This is the fixed floor of a robot's lowest tray, under a washable liner. It carries 10 kg, with support below along its edges, and may get wet. Datum: the tray's centre, x across, y aft, in mm.

- The rim round it is 382 × 414 inside, with corners of radius 54 about (±136, ±152).
- Rim screws, M3 from below, reach 3 mm above the floor's underside: at x ±183, y 0 and ±127; at y ±199, x 0 and ±111; and 47 from each corner's centre at 20 and 70 degrees to the x axis.
- Frame threads below: M3 at x ±160, y −120 and 150.
- Access hatch, to lie flush: 344 × 202, 3 thick, corners R14, from y −74 to 128.
- Column: 60 × 40, corners R5, centred at y −108. A 72 × 50 foam seal presses up round it.
- The liner needs a smooth top.
- Yearly need: 1,000.

Everything here is a flat outline with holes, so it is laser-cut from sheet. I take 5052-H32, which stands moisture, and powder coat it. The 3 mm thickness matches the hatch and gives the rim's M3 screws six turns, with their tips level with the top.

The plate is 379.4 × 411.4 mm with 53.7 mm corners. That leaves 0.3 mm at the corner rims and 1.3 mm along the straight ones. The hatch has 0.3 mm all round. Beside it a strip 17.4 mm wide remains, enough for the rim's threads.

The column passes through a closed hole with 0.8 mm of play, not a slot, so the foam seal has a full ring to press on. The price is that the floor must be threaded over the column before the head goes on.

Twenty tapped holes take the rim. The four frame screws are countersunk, so nothing stands up under the liner.

The model, in CadQuery:

```python
"""Low floor."""

import math
import cadquery as cq

SIDES = (-1, 1)
CLEAR = {2: 2.4, 3: 3.4, 4: 4.5, 5: 5.5, 6: 6.6, 8: 9, 10: 11}  # ISO 273 medium
BOX_X = 196
BOX_Y = 212
BOX_R = 60
LOW_TRAY_HOLES = [(a * 160, y) for a in SIDES for y in (-120, 150)]
HATCH_X = 166
HATCH_FRONT = -68
HATCH_REAR = 122
HATCH_LAP = 6
HATCH_PLAY = 0.3
COLUMN_Y = -108
TUBE_W = 60
TUBE_D = 40
TUBE_R = 5
FLOOR_T, RAIL_SCREW = 3, 13
CORNER_T, CORNER_SCREWS = 7, (20, 70)


def sin(a): return math.sin(math.radians(a))


def cos(a): return math.cos(math.radians(a))


def pad(w, h, r, y=0):
    return (
        cq.Workplane("XY", origin=(0, y, 0))
        .box(w, h, FLOOR_T, centered=(True, True, False))
        .edges("|Z").fillet(r)
    )


def sink(d):
    return round(2.24 * d + 0.1, 1)  # ISO 10642


def hatch_plan(out):
    return pad(2 * (HATCH_X + out), HATCH_REAR - HATCH_FRONT + 2 * out, 8 + out, (HATCH_FRONT + HATCH_REAR) / 2)


def tube_plan(out):
    return pad(TUBE_W + 2 * out, TUBE_D + 2 * out, TUBE_R + out, COLUMN_Y)


def rail_holes():
    side, end = BOX_Y - BOX_R - 25, BOX_X - BOX_R - 25
    spots = [(s * (BOX_X - RAIL_SCREW), y) for s in SIDES for y in (-side, 0, side)]
    return spots + [(x, s * (BOX_Y - RAIL_SCREW)) for s in SIDES for x in (-end, 0, end)]


def corner_holes():
    r = BOX_R - RAIL_SCREW
    return [(s * (BOX_X - BOX_R + r * cos(a)), t * (BOX_Y - BOX_R + r * sin(a)))
            for s in SIDES for t in SIDES for a in CORNER_SCREWS]


inset = CORNER_T - 0.7

sheet = (
    pad(2 * (BOX_X - inset), 2 * (BOX_Y - inset), BOX_R - inset)
    .cut(tube_plan(0.8))
    .cut(hatch_plan(HATCH_LAP + HATCH_PLAY))
)
sheet = (
    sheet.faces(">Z").workplane(origin=(0, 0, 0))
    .pushPoints(rail_holes() + corner_holes())
    .hole(3)
)
sheet = (
    sheet.faces(">Z").workplane(origin=(0, 0, 0))
    .pushPoints(LOW_TRAY_HOLES)
    .cskHole(CLEAR[3], sink(3), 90)
)

result = sheet
```
